- Hub of a rocking wheel carrier on a mobile robot: it turns on a fixed 12 mm pin and joins two steel arms.
- Datum: inner end of the hub, measured along its axis.
- Arms to be welded on: an 8 mm plate from 4 to 12 mm, and a 10 mm plate from 29 to 39 mm. Both have 22.3 mm holes.
- Fork: 62 mm between its cheeks, for the hub and two bushes with 1 mm flanges.
- Bushes: polymer, 14 mm outside, 12 mm long, pressed in from both ends.
- Torque from arm to arm: 180 N m when the robot tips back. Knocks at door sills are estimated at 370 N m as a rule and 700 N m at worst.
- 1,000 needed each year.

Everything one arm does to the other passes through this hub as torsion, on the 17 mm between them. A plain 22 mm tube with a 14 mm bore would begin to yield at about 350 N m, within the ordinary sill knock. A collar of 26 mm between the arms raises that to about 630 N m. The worst estimated knock still goes past first yield, but stays below the 770 N m or so at which the whole section gives.

The collar's faces, at 12 and 29 mm, also seat both arms at the right distance, and its edges take the welds. That is why the hub is turned from S355: free-cutting steel would machine faster but welds badly.

The length is 59 mm. With both bush flanges that makes 61, and leaves 1 mm of play in the fork. Chamfers of 0.5 mm lead the bushes and arms on.

The part in build123d (millimetres):

```python
"""Pivot boss. Each arm seats on one face of the collar, and is welded to it and to the end that passes through."""

from build123d import *

ARM_Y = 186
ARM_T = 8
BOSS_Y = 182
BOSS_D = 22
BOSS_L = 59
BUSH_D = 14
BOSS_COLLAR_D = 26  # between the two arms, where the boss carries the bogie's whole moment
NECK_Y = 216
NECK_T = 10
BOSS_COLLAR = (ARM_Y + ARM_T - BOSS_Y, NECK_Y - NECK_T / 2 - BOSS_Y)
UP = (Align.CENTER, Align.CENTER, Align.MIN)


def rims(part, *places):
    """Round edges, each by its diameter and its z."""
    return [e for e in part.edges().filter_by(GeomType.CIRCLE) if any(abs(2 * e.radius - d) + abs(e.arc_center.Z - z) < 1e-3 for d, z in places)]


LEAD_IN = 0.5


def stepped(*steps, bore=0):
    """A round part from (diameter, z from, z to)."""
    with BuildPart() as part:
        for d, start, end in steps:
            with Locations((0, 0, start)):
                Cylinder(d / 2, end - start, align=UP)
        if bore:
            Hole(bore / 2)
    return part.part


with BuildPart() as part:
    add(stepped((BOSS_D, 0, BOSS_L), (BOSS_COLLAR_D, *BOSS_COLLAR), bore=BUSH_D))
    chamfer(rims(part, *[(d, z) for d in (BOSS_D, BUSH_D) for z in (0, BOSS_L)]), LEAD_IN)

result = part.part
```
